We need 200,000 undersides a year for a six-rotor toy. Datum: hexagon centre on the floor, nose to -y.

- A circuit board lies on it at z = 12. Under it hang a light outboard of each motor and a 6.7 mm switch at the tail.
- Six motors, 6 mm across, stand on z = 3 at 35 mm radius, every 60° from -60°. Their arms head -65, 17, 72, 108, 163 and 245°. Leads leave below, inboard.
- Screws, 1.2 x 4 mm with 2.3 mm heads, enter from below 9.1 mm inboard of each shaft.
- Outboard, hook over the top cover's catch, which reaches 5.85 mm from the shaft at z = 12.8 to 13.4.
- A cell, 17 x 25 x 7.5 mm, lies lengthwise, centred at y = -1.9, and needs air. A 4 mm foam pad, squeezed between it and the board, holds it down.

It must take a 1.5 m fall. Moulds open straight; broad walls need 0.9 mm.

The underside has to grip six motors, carry the cell and snap to the cover, all from a mould without slides. ABS suits the clips and the fall. Main walls are 0.93 mm.

Each motor stands in four hollow legs joined by a cross, with a small stud as the foot. Eight ribs on 5.93 to 5.98 mm grip the can, and a ledge stops the motor at z = 3. The inboard leg's groove takes the leads.

Outboard, two posts and a bar form a loop. The bar's underside is at z = 13.65, 0.25 mm above the catch, and overlaps it by about 0.25 mm. The bowl is cored out behind the posts down to z = 10, so that they can spring.

The cell box's slots run through wall and floor, so the mould can form them by shutting steel on steel at 3°. Screw heads seat at z = 11.3, which leaves 0.7 mm of shell under the board.

The part in build123d (millimetres):

```python
"""Lower shell."""

import functools
import math
from build123d import *

HEXAGON_R = 35
LEFT_ARMS = [(-60, -65, 25, 3.55), (0, 17, 31, 3.55), (60, 72, 40, 3.75)]
ARMS = LEFT_ARMS + [(180 - place, 180 - heading, length, root) for place, heading, length, root in LEFT_ARMS[::-1]]
SPINS = [1, -1, 1, -1, 1, -1]  # 1: anticlockwise from above
BOARD_Z, BOARD_T = 12, 0.8
RIM_Z = BOARD_Z + BOARD_T
TAB_TIP = 5.8
WALL, DRAFT = 0.93, 1  # a thinner wall of ABS would not fill
SHUT_OFF = 3  # degrees, round openings where one half of the mould slides shut on the other
SLOPING_WALL = 1.0  # the same wall, measured level across the pods' sides
BOSS_WALL = 0.6  # round the screws
ARM_HALF, ARM_END = 2.9, 7  # half width at the pod; how far short of the shaft the arm ends
HUB_W, HUB_L, HUB_Y = 15, 15, -4.5  # where the six arms meet, inside the belly
CROTCHES = [(12, -11, 2), (10, -4, 1), (5, -12, 1), (5, 3, 1)]  # x, y and radius of the corners between the arms
BLEND_R = 1.5  # arms into the body
NOTCH_X, NOTCH_Y, NOTCH_W, NOTCH_MOUTH, NOTCH_L, NOTCH_TURN = 7.55, 12.3, 1.6, 3.4, 5, 4  # blunts the corner between tail and rear arm
TAIL_Y = 20.5  # end of the board
BODY = [
    (-19.9, 0.8, 0.3, 0.25, 0.3, 0.05),
    (-19.3, 2.1, 0.7, 0.95, 1.05, 0.15),
    (-18.3, 3.4, 1.2, 1.75, 1.95, 0.25),
    (-16.5, 5.1, 1.9, 2.9, 3.2, 0.35),
    (-14.5, 6.4, 2.4, 4.1, 4.5, 0.4),
    (-12, 7.5, 2.7, 5.3, 5.7, 0.4),
    (-8, 8.5, 2.9, 6.3, 6.65, 0.25),
    (-3, 9.1, 2.9, 6.85, 7.1, 0.1),
    (3, 9.0, 2.9, 6.95, 7.2, 0.1),
    (9, 7.9, 2.9, 6.45, 6.75, 0.15),
    (14, 6.6, 2.9, 5.55, 5.9, 0.3),
    (19, 5.6, 2.9, 4.55, 4.9, 0.4),
    (22, 5.2, 2.9, 4.45, 4.8, 0.35),
]
LOWER_ARMS = (3.0, 700, 12, 1.9)
BELLY = 0.85  # the belly's depth as a share of the heights in BODY
SCREW_U = -9.1  # along the arm from the shaft
BARB_H = 0.6
LOWER_POD = [(0, 5.4, 9.2, 3.1), (1.5, 5.25, 8.8, 2.95), (3, 4.9, 7.6, 2.5), (4.2, 4.45, 5.6, 1.9)]
LEG_SPAN, LEG_W, LEG_TOP_Z, LEG_Z, LEG_DRAFT, LEG_EDGE_R = 9.9, 3.35, 10.5, 1.3, 0.5, 0.5
STUD_D = 2.0
WELL_D, WELL_CHAMFER = 6.1, 0.4  # the motor's well at its ledge, and the funnel at its mouth
GRIP_D, GRIP_W, GRIP_TOP_Z, GRIP_LEAD_IN = 5.93, 2.3, 5.9, 1.7  # eight ribs beside the legs' grooves grip the 6 mm can by 0.04, with 0.5 deg of draft
LOOP_R, LOOP_T, LOOP_TOP_Z, LOOP_CORNER_R, LOOP_RAMP_W, LOOP_RAMP_H = 5.5, 1.1, 15.2, 0.6, 0.45, 0.7
POST_ANGLE, POST_W = 34, 1.2
ROOT_Z, ROOT_R = 10, 0.4  # the bowl is cored out behind each post, down to this rounded root
KNEE_Z, HEEL_Z = 10.6, 8.7
CLIP_PLAY = 0.25  # between barb and bar
WINDOW_TOP_Z, WINDOW_CORNER_R = RIM_Z + BARB_H + CLIP_PLAY, 0.3
LIGHT_NOTCH_W = 2.9
LIGHT_NOTCH_H = 1.3
BOX_W, BOX_L, BOX_Y, BOX_Z, BOX_CORNER_R, BOX_EDGE_R = 20.4, 28.2, -1.9, 0.4, 1.6, 1.3
GATE_DIMPLE_D, GATE_DIMPLE_H = 1.3, 0.4  # where the sprue is cut back, under the box
VENTS, VENT_PITCH, VENT_W, VENT_TOP_Z = 6, 3.7, 1.35, 6.8
VENT_REACH, REAR_VENTS, REAR_VENT_REACH = 4.5, 4, 1.7  # the vents in the floor and the rear wall
HEAD_Z, HEAD_BORE_D, CLEAR_D, BOSS_TAPER = 11.3, 2.6, 1.5, 25  # screw seats
SWITCH_NOTCH_W, SWITCH_NOTCH_L, SWITCH_NOTCH_H, SWITCH_NOTCH_LEAN = 8.8, 6, 1.75, 27  # opens the stern round the switch
PIP_D, PIP_H, ARM_PIP_U = 1.0, 0.2, -13  # a pip under each arm that takes a clockwise propeller
MOTOR_Z = 3.0
SWITCH_Y = TAIL_Y - 2.1
SWITCH_L = 2.6
PODS = [Location((HEXAGON_R * math.cos(math.radians(place)), HEXAGON_R * math.sin(math.radians(place)), 0), (0, 0, heading)) for place, heading, _, _ in ARMS]
UNDER_BOARD = Location((0, 0, BOARD_Z), (0, 180, 0))
STANDING = (Align.CENTER, Align.CENTER, Align.MIN)


def lean(height, angle):
    """How far a face with that draft leans over that height."""
    return height * math.tan(math.radians(angle))


def arms_plan(inset, end):
    """The six arms from above."""
    with BuildSketch() as plan:
        for pod, (_, _, length, root) in zip(PODS, ARMS):
            flare = (root - ARM_HALF) / (length - ARM_END)
            tip = ARM_HALF + flare * (end - ARM_END)
            with Locations(pod):
                Polygon((-end, inset - tip), (-end, tip - inset), (-length, root - inset), (-length, inset - root), align=None)
        with Locations((0, HUB_Y)):
            Rectangle(HUB_W, HUB_L)
        for x, y, radius in CROTCHES:
            for side in (1, -1):
                fillet(plan.vertices().sort_by_distance((side * x, y, 0))[0], radius + inset)
    return plan.sketch


def arms(form, inset=0.0, end=ARM_END):
    """The arms of one shell, standing on z = 0; with an inset, the room inside them."""
    height, camber, slope, shoulder = form
    with BuildPart() as star:
        extrude(arms_plan(inset / math.cos(math.radians(slope)), end), height + 0.3 - inset)
        draft(star.faces().filter_by(Plane.XY, reverse=True), Plane.XY, slope)
        with Locations((0, 0, height - camber)):
            Sphere(camber - inset, rotation=(90, 0, 0), mode=Mode.INTERSECT)
        tips = [(pod * Pos(-end, 0, height / 2)).position for pod in PODS]
        top = star.faces().filter_by(GeomType.SPHERE)[0]
        fillet([edge for edge in top.edges() if min((edge @ 0.5 - tip).length for tip in tips) > 1.5], shoulder - inset)
    return star.part


def body(share, inset=0.0):
    """The belly, standing on z = 0; with an inset, the room inside it."""
    with BuildPart() as hull:
        for k, (y, rim, crease, crease_h, crown_h, bulge) in enumerate(BODY):
            before, after = BODY[max(k - 1, 0)], BODY[min(k + 1, len(BODY) - 1)]
            flare, climb = ((after[i] - before[i]) / (after[0] - before[0]) for i in (1, 4))
            drop = inset * math.hypot(1, climb * share)
            flank = math.atan2(rim - crease, crease_h * share)
            rim -= inset * math.hypot(1 / math.cos(flank), flare)
            crease -= inset * math.tan((math.pi / 2 - flank) / 2)
            crease_h, crown_h = crease_h * share - drop, crown_h * share - drop
            if inset and crease_h < 0.2:
                continue  # the tip of the nose is solid
            with BuildSketch(Plane.XZ.offset(-y)):
                with BuildLine():
                    SagittaArc((rim, 0), (crease, crease_h), -bulge * share * (1 - drop / (crown_h + drop)))
                    ThreePointArc((crease, crease_h), (0, crown_h), (-crease, crease_h))
                    SagittaArc((-crease, crease_h), (-rim, 0), -bulge * share * (1 - drop / (crown_h + drop)))
                    Line((-rim, 0), (rim, 0))
                make_face()
        loft()
    return hull.part


@functools.cache
def fuselage(form, share):
    """Body and arms, blended into one."""
    with BuildPart() as whole:
        add(arms(form))
        add(body(share))
        fillet([edge for edge in whole.edges(Select.NEW) if (edge @ 0.5).Z > 0.05], BLEND_R)
        with BuildSketch() as notches:
            for side in (1, -1):
                with Locations((side * NOTCH_X, NOTCH_Y)):
                    Polygon((-NOTCH_W / 2, 0), (NOTCH_W / 2, 0), (NOTCH_MOUTH / 2, NOTCH_L), (-NOTCH_MOUTH / 2, NOTCH_L), rotation=-side * NOTCH_TURN, align=None)
            fillet(notches.vertices().sort_by(Axis.Y)[:4], 0.55 * NOTCH_W)
        extrude(amount=form[0], dir=(0, 0, 1), taper=-3 * DRAFT, mode=Mode.SUBTRACT)
    return whole.part


def teardrop(radius, tail, half):
    """A pod from above: round the shaft, drawn out toward the arm."""
    turn = math.atan2(half, -tail) - math.acos(radius / math.hypot(tail, half))
    x, y = radius * math.cos(turn), radius * math.sin(turn)
    with BuildSketch() as drop:
        with BuildLine():
            Polyline((x, y), (-tail, half), (-tail, -half), (x, -y))
            ThreePointArc((x, -y), (radius, 0), (x, y))
        make_face()
    return drop.sketch


def pod_loft(rows, inset=0.0, longest=99.0, rake=0.5):
    """A pod's half, standing on z = 0; with an inset, the room inside it, whose end is raked."""
    with BuildPart() as pod:
        for height, radius, tail, half in rows:
            with BuildSketch(Plane.XY.offset(height)):
                add(teardrop(radius - inset, min(tail - inset, longest - rake * height), half - 0.8 * inset))
        loft()
    return pod.part


STERN = Plane(origin=(0, TAIL_Y, BOARD_Z), x_dir=(1, 0, 0), z_dir=Vector(0, 1, 0).rotate(Axis.X, -2 * DRAFT))
TAIL_BLOCK = (14, 14, 6)  # trims the tail and passes between the rear arms


def legs(inset, bottom):
    """The four legs and the cross that joins them; with an inset, the grooves inside them."""
    with BuildPart() as foot:
        for turn in (0, 90):
            with BuildSketch(Plane.XY.offset(LEG_TOP_Z)):
                SlotOverall(LEG_SPAN - 2 * inset, LEG_W - 2 * inset, rotation=turn)
            extrude(amount=bottom - LEG_TOP_Z, taper=LEG_DRAFT)
    return foot.part


def lower_pod():
    """Bowl, legs and the stud that it stands on."""
    with BuildPart() as pod:
        add(legs(0, LEG_Z))
        fillet(pod.faces().sort_by(Axis.Z)[0].edges(), LEG_EDGE_R)
        with BuildSketch(Plane.XY.offset(LEG_Z)):
            Circle(STUD_D / 2)
        extrude(amount=-LEG_Z, taper=2 * DRAFT)
        fillet(pod.faces().sort_by(Axis.Z)[0].edges(), LEG_EDGE_R)
        with Locations(Location((0, 0, BOARD_Z), (180, 0, 0))):
            add(pod_loft(LOWER_POD))
    return pod.part


def motor_well():
    """A cone from the ledge up to a funnel; ribs stand on it on both sides of each leg's groove."""
    floor = BOARD_Z - LOWER_POD[-1][0] + WALL
    throat = floor - WELL_CHAMFER
    ledge_r, throat_r = WELL_D / 2, WELL_D / 2 + lean(throat - MOTOR_Z, SHUT_OFF)
    with BuildPart() as ribs:
        with BuildSketch(Plane.XZ):
            Polygon((GRIP_D / 2, MOTOR_Z), (LEG_SPAN / 2, MOTOR_Z), (LEG_SPAN / 2, GRIP_TOP_Z + GRIP_LEAD_IN), (throat_r, GRIP_TOP_Z + GRIP_LEAD_IN),
                    (GRIP_D / 2 + lean(GRIP_TOP_Z - MOTOR_Z, LEG_DRAFT), GRIP_TOP_Z), align=None)
        revolve(axis=Axis.Z)
        with BuildSketch():
            Rectangle(2 * LEG_SPAN, GRIP_W)
            Rectangle(GRIP_W, 2 * LEG_SPAN)
        extrude(amount=floor, taper=LEG_DRAFT, mode=Mode.INTERSECT)
    with BuildPart() as well:
        with BuildSketch(Plane.XZ):
            Polygon((0, MOTOR_Z), (ledge_r, MOTOR_Z), (throat_r, throat), (throat_r + WELL_CHAMFER, floor), (0, floor), align=None)
        revolve(axis=Axis.Z)
        add(ribs.part, mode=Mode.SUBTRACT)
        with BuildSketch(Plane.XY.offset(floor)):  # the funnel of the groove that takes the leads
            with Locations((-LEG_SPAN / 4, 0)):
                SlotOverall(LEG_SPAN / 2 - 2 * (WALL - WELL_CHAMFER), LEG_W - 2 * (WALL - WELL_CHAMFER))
        extrude(amount=-3 * WELL_CHAMFER, taper=30)
    return well.part


def light_notch():
    """The notch in the bowl's rim through which the light shines."""
    with BuildPart() as notch:
        with BuildSketch(Plane.XY.offset(BOARD_Z)):
            Rectangle(TAB_TIP, LIGHT_NOTCH_W, align=(Align.MIN, Align.CENTER))
        extrude(amount=-LIGHT_NOTCH_H, taper=SHUT_OFF)
    return notch.part


def along_posts(section):
    """A section drawn round one of a clip's posts, run out along that post's radius and mirrored for the other."""
    with BuildPart() as pair:
        extrude(Plane.YZ.rotated((0, 0, POST_ANGLE)) * section, amount=2 * LOOP_R, dir=Vector(1, 0, 0).rotate(Axis.Z, POST_ANGLE))
        split(bisect_by=Plane.XZ, keep=Keep.BOTTOM)
        mirror(about=Plane.XZ)
    return pair.part


def loop_window():
    """The opening between a clip's posts."""
    side = [(-POST_W / 2 - lean(z - BOARD_Z, SHUT_OFF), z) for z in (LEG_Z, WINDOW_TOP_Z)]
    with BuildSketch() as window:
        Polygon((-2 * LOOP_R, LEG_Z), *side, (-2 * LOOP_R, WINDOW_TOP_Z), align=None)
        fillet(window.vertices().sort_by_distance(side[-1])[0], WINDOW_CORNER_R)
    return along_posts(window.sketch)


def loop_frame():
    """A clip's posts and bar, run out from the shaft; they are widest at the rim."""
    side = [(POST_W / 2 - lean(BOARD_Z - HEEL_Z, SHUT_OFF), HEEL_Z), (POST_W / 2, BOARD_Z), (POST_W / 2 - lean(LOOP_TOP_Z - BOARD_Z, DRAFT), LOOP_TOP_Z)]
    with BuildSketch() as outline:
        Polygon((-2 * LOOP_R, HEEL_Z), *side, (-2 * LOOP_R, LOOP_TOP_Z), align=None)
        fillet(outline.vertices().sort_by_distance(side[-1])[0], LOOP_CORNER_R)
    with BuildPart() as frame:
        add(along_posts(outline.sketch))
        add(loop_window(), mode=Mode.SUBTRACT)
    return frame.part


def loop_inside(z):
    """The radius of a clip's inner face at that height."""
    return LOOP_R + lean(z - BOARD_Z, SHUT_OFF)


def loop():
    """The clip: two springy posts and a bar that hooks over the upper shell's barb."""
    outer, buried, ramp_z = LOOP_R + LOOP_T, LOWER_POD[-1][1], LOOP_TOP_Z - LOOP_RAMP_H
    top, root, knee = outer - lean(LOOP_TOP_Z - BOARD_Z, LEG_DRAFT), (loop_inside(ROOT_Z), ROOT_Z), (loop_inside(KNEE_Z) + WALL, KNEE_Z)
    with BuildPart() as clip:
        with BuildSketch(Plane.XZ) as profile:
            with BuildLine():
                Polyline((buried, HEEL_Z), (buried, ROOT_Z), root, (loop_inside(ramp_z), ramp_z), (loop_inside(ramp_z) + LOOP_RAMP_W, LOOP_TOP_Z), (top, LOOP_TOP_Z), (outer, BOARD_Z), knee)
                TangentArc(knee, (buried, HEEL_Z), tangent=Vector(knee) - Vector(outer, BOARD_Z))
            make_face()
            fillet(profile.vertices().sort_by_distance(root)[0], ROOT_R)
        revolve(axis=Axis.Z)
        add(loop_frame(), mode=Mode.INTERSECT)
    return clip.part


def lower_pod_room():
    """The bowl's hollow round the screw's boss, the motor's well, the grooves in the legs, the notch for the light and the pockets that free the clip's posts."""
    with BuildPart() as pockets:
        with Locations((0, 0, ROOT_Z)):
            Cylinder(LOOP_R + LOOP_T / 4, BOARD_Z - ROOT_Z, align=STANDING)
        add(loop_frame(), mode=Mode.INTERSECT)
    with BuildPart() as room:
        with Locations(Location((0, 0, BOARD_Z), (180, 0, 0))):
            add(pod_loft(LOWER_POD, SLOPING_WALL, LOWER_POD[0][2] - SLOPING_WALL, rake=0.8))
        with BuildSketch(Plane.XY.offset(BOARD_Z)):
            with Locations((SCREW_U, 0)):
                Circle(HEAD_BORE_D / 2 + BOSS_WALL)
        extrude(amount=-LOWER_POD[-1][0], taper=-BOSS_TAPER, mode=Mode.SUBTRACT)
        split(bisect_by=Plane.XY.offset(BOARD_Z - LOWER_POD[-1][0] + WALL), keep=Keep.TOP)
        add(legs(WALL, LEG_Z + WALL))
        add(motor_well())
        add(light_notch())
        add(pockets.part)
    return room.part


def pip():
    """A low dome on z = 0, with a short root under it."""
    radius = (PIP_D**2 / 4 + PIP_H**2) / (2 * PIP_H)
    with BuildPart() as dome:
        with Locations((0, 0, PIP_H - radius)):
            Sphere(radius, rotation=(90, 0, 0))
        split(bisect_by=Plane.XY.offset(-PIP_H), keep=Keep.TOP)
    return dome.part


def battery_box(inset):
    """The belly box; with an inset, the room for the cell."""
    with BuildPart() as box:
        with BuildSketch(Plane.XY.offset(BOARD_Z)):
            with Locations((0, BOX_Y)):
                RectangleRounded(BOX_W - 2 * inset, BOX_L - 2 * inset, BOX_CORNER_R - inset)
        extrude(amount=BOX_Z + inset - BOARD_Z, taper=DRAFT)
        fillet(box.faces().sort_by(Axis.Z)[0].edges(), BOX_EDGE_R - inset)
    return box.part


def vents():
    """The slots round the box's lower edge."""
    with BuildPart() as slots:
        with BuildSketch(Plane.XY.offset(VENT_TOP_Z)):
            with Locations((0, BOX_Y)):
                with GridLocations(BOX_W, VENT_PITCH, 2, VENTS):
                    Rectangle(2 * VENT_REACH, VENT_W)
            with Locations((0, BOX_Y + BOX_L / 2)):
                with GridLocations(VENT_PITCH, 0, REAR_VENTS, 1):
                    Rectangle(VENT_W, 2 * REAR_VENT_REACH)
        extrude(amount=-VENT_TOP_Z, taper=-SHUT_OFF)
    return slots.part


@functools.cache
def lower_skin():
    """The lower shell's outside, as a solid, with its vents, screw seats and pips."""
    height, camber = LOWER_ARMS[:2]
    pips = [(pod * Pos(ARM_PIP_U, 0)).position for pod, spin in zip(PODS, SPINS) if spin < 0]
    with BuildPart() as skin:
        with Locations(UNDER_BOARD):
            add(fuselage(LOWER_ARMS, BELLY))
        with Locations(STERN):
            Box(*TAIL_BLOCK, align=STANDING, mode=Mode.SUBTRACT)
        add(battery_box(0))
        with Locations(*PODS):
            add(lower_pod())
        with Locations(*[Location((at.X, at.Y, BOARD_Z - height + at.length**2 / (2 * camber)), (180, 0, 0)) for at in pips]):
            add(pip())
        add(vents(), mode=Mode.SUBTRACT)
        with BuildSketch(Plane.XY.offset(HEAD_Z)):
            with Locations(*[pod * Pos(SCREW_U, 0) for pod in PODS]):
                Circle(HEAD_BORE_D / 2)
        extrude(amount=-HEAD_Z / 3, taper=-DRAFT, mode=Mode.SUBTRACT)
        with Locations(*[pod * Pos(SCREW_U, 0, HEAD_Z) for pod in PODS]):
            Cylinder(CLEAR_D / 2, BOARD_Z - HEAD_Z, align=STANDING, mode=Mode.SUBTRACT)
    return skin.part


@functools.cache
def lower_room():
    """All that is hollow in the lower shell."""
    with BuildPart() as switch_notch:
        with BuildSketch(Plane.XY.offset(BOARD_Z)):
            with Locations((0, SWITCH_Y + SWITCH_L / 4)):
                Rectangle(SWITCH_NOTCH_W, SWITCH_NOTCH_L)
        extrude(amount=-SWITCH_NOTCH_H, taper=SWITCH_NOTCH_LEAN)
    with BuildPart() as room:
        with Locations(UNDER_BOARD):
            add(arms(LOWER_ARMS, WALL, HEAD_BORE_D / 2 + BOSS_WALL - SCREW_U))
            add(body(BELLY, WALL))
        with Locations(STERN.offset(-WALL)):
            Box(*TAIL_BLOCK, align=STANDING, mode=Mode.SUBTRACT)
        add(battery_box(WALL))
        with Locations(*PODS):
            add(lower_pod_room())
        add(switch_notch.part)
    return room.part


with BuildPart() as shell:
    add(lower_skin())
    add(lower_room(), mode=Mode.SUBTRACT)
    with Locations(*PODS):
        add(loop())
    with Locations((0, BOX_Y, BOX_Z)):
        Cone(GATE_DIMPLE_D / 2, 0, GATE_DIMPLE_H, align=STANDING, mode=Mode.SUBTRACT)

result = shell.part
```
